- One of seven stacked panels in a cryopump's 10 to 20 K array. Its bare face freezes nitrogen and argon. A 2 mm charcoal bed, on the side away from the inlet, holds hydrogen.
- Stack: 13 mm pitch along the pump axis, on three M4 bolts on a 70 mm circle, with 7.94 mm round spacers between panels.
- The finished stack is lifted from the inlet side over a 50 mm round cold station on the axis.
- Inlet louvres shade a radius of 70.7 mm. Room radiation passes outside it.
- Gas comes in from the sides and should meet a bare face before charcoal.
- Cooldown: the refrigerator draws 13 W from the stage. The seven panels may take 40 of the 100 minutes to 20 K.
- High vacuum, 1e-9 mbar; regeneration at up to 70 °C.
- 4,200 a year.

The heat budget sets the sheet. 13 W x 40 min is 31 kJ, and copper gives up 79 kJ/kg down to 20 K, so seven panels may weigh 0.39 kg. At 0.46 mm each weighs 54 g, or 0.38 kg together. Sheet of 0.76 mm would take 63 minutes.

- **OFHC copper, spun, drilled and nickel-plated.** It conducts well at 20 K, and this open cone needs only a mandrel.
- **Skirt at 35 degrees.** It rises 16.8 mm, more than the 13 mm pitch. Between panels, a level path that clears the bed's 2 mm edge therefore meets the next panel's bare underside. Between bed and next skirt, 13 x cos 35° - 2 - 0.46 = 8.2 mm stays open for gas.
- **Rim at 66.3 mm radius.** It lies 4.4 mm inside the louvres' shade.
- **56 mm centre hole.** It passes the station with 3 mm all round.
- **Flat ring out to 41 mm radius.** The spacers seat fully on it, round three 4.5 mm bolt holes.

CAD program (FreeCAD, mm):

```python
"""Cold panel."""

import math
import FreeCAD as App
import Part
from FreeCAD import Vector

M4 = (4, 0.7)
CLEAR = {M4: 4.5}
PANEL_FLAT, PANEL_R, PANEL_SLOPE, PANEL_HOLE, PANEL_CORNER = 42, 66, 35, 56, 3
PANEL_PCD = 70
PANEL_T = 0.46  # thin, since the array's copper sets the cooldown time


def polar(radius, angle):
    return radius * math.cos(math.radians(angle)), radius * math.sin(math.radians(angle))


def circle(pcd, count):
    """Places on a bolt circle."""
    return [polar(pcd / 2, 360 * k / count) for k in range(count)]


PANEL_BOLTS = circle(PANEL_PCD, 3)
PANEL_RISE = (PANEL_R - PANEL_FLAT) * math.tan(math.radians(PANEL_SLOPE))

# Centre of the bend between the flat and the slope
BEND_R = PANEL_FLAT - PANEL_CORNER * math.tan(math.radians(PANEL_SLOPE / 2))
BEND_Z = PANEL_CORNER


def bend(radius):
    """Start, middle and end of the bend at a radius, from the flat to the slope."""
    points = []
    for angle in (-90, -90 + PANEL_SLOPE / 2, -90 + PANEL_SLOPE):
        r, z = polar(radius, angle)
        points.append(Vector(BEND_R + r, 0, BEND_Z + z))
    return points


# Wall section in the XZ plane
inside = bend(PANEL_CORNER)
outside = bend(PANEL_CORNER + PANEL_T)
dr, dz = polar(PANEL_T, -90 + PANEL_SLOPE)

hole_top = Vector(PANEL_HOLE / 2, 0, 0)
hole_bottom = Vector(PANEL_HOLE / 2, 0, -PANEL_T)
rim_inside = Vector(PANEL_R, 0, PANEL_RISE)
rim_outside = rim_inside + Vector(dr, 0, dz)

wall = Part.Wire([
    Part.makeLine(hole_top, inside[0]),
    Part.Arc(*inside).toShape(),
    Part.makeLine(inside[2], rim_inside),
    Part.makeLine(rim_inside, rim_outside),
    Part.makeLine(rim_outside, outside[2]),
    Part.Arc(*reversed(outside)).toShape(),
    Part.makeLine(outside[0], hole_bottom),
    Part.makeLine(hole_bottom, hole_top),
])
panel = Part.Face(wall).revolve(Vector(0, 0, 0), Vector(0, 0, 1), 360)

# Bolt holes, through the flat
for x, y in PANEL_BOLTS:
    panel = panel.cut(Part.makeCylinder(CLEAR[M4] / 2, PANEL_T + 2, Vector(x, y, -PANEL_T - 1)))

result = panel
Part.show(result)
```
